Design the cover that closes the cell bay under a toy cat's belly. Toy rules apply: it opens only with a tool, and its screw must stay in it when it is off.

Datum: middle plane x 0, y rearward, z above the floor. The opening runs from y 20.6 to 82 and x ±18.9, in a curved belly skin 1.8 mm thick, lowest near z 36.5. In front of the opening is a ledge whose upper face is at z 40.3; the cell tray's mouth is above it at z 42.2. Three AAA cells lie along y at x 0 and ±11.4, with their undersides at z 41.05, and must not drop.

The screw, at y 77.6, goes up into a boss that starts at z 42.2. The boss's hole is 2.8 mm wide, clear of the thread, up to z 47.5; only above that is it a 1.9 mm pilot hole. The screw's head is 4.4 mm across. Under the head come 7.4 mm of 1.6 mm neck, then 5.6 mm of 2.3 mm tapping thread, the last 1.8 mm of it tapered to a point. 200,000 a year.

One screw is enough if the other end hooks in. Two tongues, 5.6 mm wide and 1.4 mm thick, reach about 2 mm over the ledge, in the gap below the tray. The door goes in tilted, tongues first, and swings shut.

The outer face continues the belly's curve, with a 1.8 mm wall and 0.3 mm of gap round the edge. It is moulded in ABS. The parting follows the curve and steps up at the tongues. Two cross ribs rise to 0.2 mm below the cells, so the cells can't drop from their contacts.

The screw sits in a 5 mm well with a 1.6 mm floor. The hole in that floor is 1.9 mm, smaller than the 2.3 mm thread. The screw cuts its way through once, at assembly, and then turns freely on its neck. The neck leaves 7.4 - 1.6 = 5.8 mm of travel. Screwed home, the tip is at z 40.6 + 13 = 53.6, which is 6.1 mm above the start of the pilot hole. After 5.8 mm only the last 0.3 mm of the point is still in that hole, and it is thinner than the hole, so the thread has lost its grip in the boss while the screw stays in the door.

CAD program (build123d, mm):

```python
"""Battery door."""

import math
from functools import cache
from itertools import accumulate
from build123d import *

WALL = 1.8
RIB = 1.2
SKIN_DRAFT, DRAFT = 1.5, 0.7  # degrees: sculpted faces; bosses, ribs and recesses
PILOT = 1.9
WELL_D = 5
TORSO = ([(95, 62, 3.1), (93, 79, 3.2), (83, 90.5, 3.2), (62, 94, 2.9), (40, 94, 2.4), (20, 96, 2.6), (2, 97, 3.1), (-16, 91, 3), (-23.5, 80, 2.6),
          (-24.5, 64, 2.4), (-21.5, 53, 2.3), (-15, 46, 2.5), (-6, 41, 2.8), (10, 37.5, 3.4), (40, 36.5, 4), (72, 37.5, 4), (89, 45, 3.4)], 28, (38, 63, 0.55, 0.05))
RIM_BLEND = 2.2
TRAY_AT = (47.5, 42.2)
CELL_D = 10.3
CELL_PITCH = 11.4
CELL_Z = 4
DOOR_Y, DOOR_X, DOOR_SCREW_Y, DOOR_SEAT_Z, TONGUE_X = (20.6, 82), 18.9, 77.6, TRAY_AT[1], 10
DOOR_FLOOR = 1.6
LEDGE_Z = 40.3


def tan(degrees):
    return math.tan(math.radians(degrees))


def polar(radius, degrees, about=(0, 0)):
    return about[0] + radius * math.cos(math.radians(degrees)), about[1] + radius * math.sin(math.radians(degrees))


def grown(points, by):
    """An anticlockwise outline, moved outward."""
    ps, out = [Vector(*p) for p in points], []
    for a, p, b in zip(ps[-1:] + ps, ps, ps[1:] + ps[:1]):
        s, t = (p - a).normalized(), (b - p).normalized()
        q = p + Vector(s.Y + t.Y, -s.X - t.X) * (by / (1 + s.dot(t)))
        out.append((q.X, q.Y))
    return out


def oblong(at, length, width, degrees=0):
    """The corners of a rectangle about a place."""
    return [polar(b * width / 2, degrees + 90, polar(a * length / 2, degrees, at)) for a, b in ((-1, -1), (1, -1), (1, 1), (-1, 1))]


def outline(points, height, plane=Plane.YZ, smooth=False):
    corners = [plane.from_local_coords((*p, height)) for p in points]
    if not smooth:
        return Wire.make_polygon(corners)
    ring, count = Edge.make_spline(corners, periodic=True), len(corners)
    return Wire([ring.trim(k / count, (k + 1) / count) for k in range(count)])


def slab(points, start, end, draft=DRAFT, plane=Plane.YZ, smooth=False):
    """A prism along the plane's normal that widens by its draft from start to end."""
    far = grown(points, abs(end - start) * tan(draft))
    return Solid.make_loft([outline(points, start, plane, smooth), outline(far, end, plane, smooth)], ruled=True)


def post(at, start, end, d, draft=DRAFT, plane=Plane.YZ, lead=0):
    """A round boss or hole along the plane's normal, d across at its start. A lead chamfers a boss there; a negative one opens a hole's mouth."""
    base, length = Plane(plane.from_local_coords((*at, start)), x_dir=plane.x_dir, z_dir=plane.z_dir * math.copysign(1, end - start)), abs(end - start)
    if lead:
        return turned([(0, 0), (d / 2 - lead, 0), (d / 2 + abs(lead) * tan(draft), abs(lead)), (d / 2 + length * tan(draft), length), (0, length)], base)
    return Solid.make_cone(d / 2, d / 2 + length * tan(draft), length, base) if draft else Solid.make_cylinder(d / 2, length, base)


def turned(profile, plane, grow=0, blend=()):
    """A body of revolution about the plane's normal, from rows (radius, height); the rows named in blend are rounded."""
    rows = [plane.from_local_coords((r if was else 0, 0, h)) for (was, _), (r, h) in zip(profile, grown(profile, grow))]
    face = Face(Wire.make_polygon(rows))
    for k in blend:
        face = face.fillet_2d(RIM_BLEND, [face.vertices().sort_by_distance(rows[k])[0]])
    return Solid.revolve(face, 360, Axis(plane.origin, plane.z_dir))


def pillow(rows, height, crown, inset=0, plane=Plane.YZ, both=False, steps=13):
    """A smooth body that rises from an outline to a crown, with draft; it starts just behind the plane. inset gives a parallel skin, both adds the other side."""
    cu, cv, flat_u, flat_v = crown
    base = [Vector(u, v) for u, v, _ in rows]
    top = [Vector(cu + flat_u * (p.X - cu), cv + flat_v * (p.Y - cv)) for p in base]
    runs, fulls = [(p - q).length for p, q in zip(base, top)], [r[2] for r in rows]
    run, full = sum(runs) / len(rows), sum(fulls) / len(rows)
    knots = [0, *accumulate((q - p).length for p, q in zip(base, base[1:] + base[:1]))]
    rings = []
    for k in range(-1, steps + 1):
        out, up = polar(1, 90 * k / steps)
        out, up = (v / (abs(out) ** full + abs(up) ** full) ** (1 / full) for v in (out, up))
        rise = min(max(up, 0), 1)
        slope = math.atan2(run * rise ** (full - 1), height * abs(out) ** (full - 1))
        ring = [q + (p - q) * ((1 - rise ** n) ** (1 / n) * (1 - tan(SKIN_DRAFT) * height * up / r)) for p, q, r, n in zip(base, top, runs, fulls)]
        along = [((b - p).normalized() + (p - a).normalized()).normalized() for a, p, b in zip(ring[-1:] + ring, ring, ring[1:] + ring[:1])]
        rings.append([p + Vector(-t.Y, t.X) * (inset * math.cos(slope)) + Vector(0, 0, height * up - inset * math.sin(slope)) for p, t in zip(ring, along)])
    if both:
        rings = [[Vector(p.X, p.Y, -p.Z) for p in ring] for ring in rings[:1:-1]] + rings[1:]
    return Solid.make_loft([Wire([Edge.make_spline([plane.from_local_coords(p) for p in ring], periodic=True, parameters=knots)]) for ring in rings])


def behind(x=0):
    """All that lies on the minus side of x, which is the middle plane unless told."""
    return Solid.make_box(100, 400, 400, Plane((x - 100, -200, -200)))


@cache
def torso_skin(inset=0):
    return pillow(*TORSO, inset)


def door_plan(grow=0):
    lean = DOOR_X * tan(DRAFT)
    front, rear = DOOR_Y
    return grown([(0, front), (DOOR_X, front + lean), (DOOR_X, rear - lean), (0, rear), (-DOOR_X, rear - lean), (-DOOR_X, front + lean)], grow)


TONGUE_Z = (LEDGE_Z + 0.3, TRAY_AT[1] - 0.2)
DOOR_HEAD_Z = DOOR_SEAT_Z - DOOR_FLOOR

screw, within = (0, DOOR_SCREW_Y), torso_skin(WALL / 2)
with BuildPart() as door:
    add(torso_skin() & slab(door_plan(-0.3), 25, 50, 0, Plane.XY))
    add(torso_skin(WALL), mode=Mode.SUBTRACT)
    # Tongues over the belly's ledge, ribs under the cells, and the screw's well
    add(slab(oblong((TONGUE_X, DOOR_Y[0] + 1.45), 6, 1.8), TONGUE_Z[1], 34, plane=Plane.XY) & within)
    add(slab(oblong((TONGUE_X, DOOR_Y[0] - 0.5), 5.6, 3.4), *TONGUE_Z, 0, Plane.XY))
    for y in (-12, 12):
        add(slab(oblong((0, TRAY_AT[0] + y), 2 * CELL_PITCH + 5, RIB - 0.2), TRAY_AT[1] + CELL_Z - CELL_D / 2 - 0.2, 34, plane=Plane.XY) & within)
    add(post(screw, DOOR_SEAT_Z, 34, WELL_D + 2 * RIB, plane=Plane.XY) & within)
    add(behind(), mode=Mode.SUBTRACT)
    mirror(about=Plane.YZ)
    add([post(screw, DOOR_HEAD_Z, 30, WELL_D, plane=Plane.XY), post(screw, DOOR_HEAD_Z, DOOR_SEAT_Z, PILOT, 0, Plane.XY)], mode=Mode.SUBTRACT)

result = door.part
```
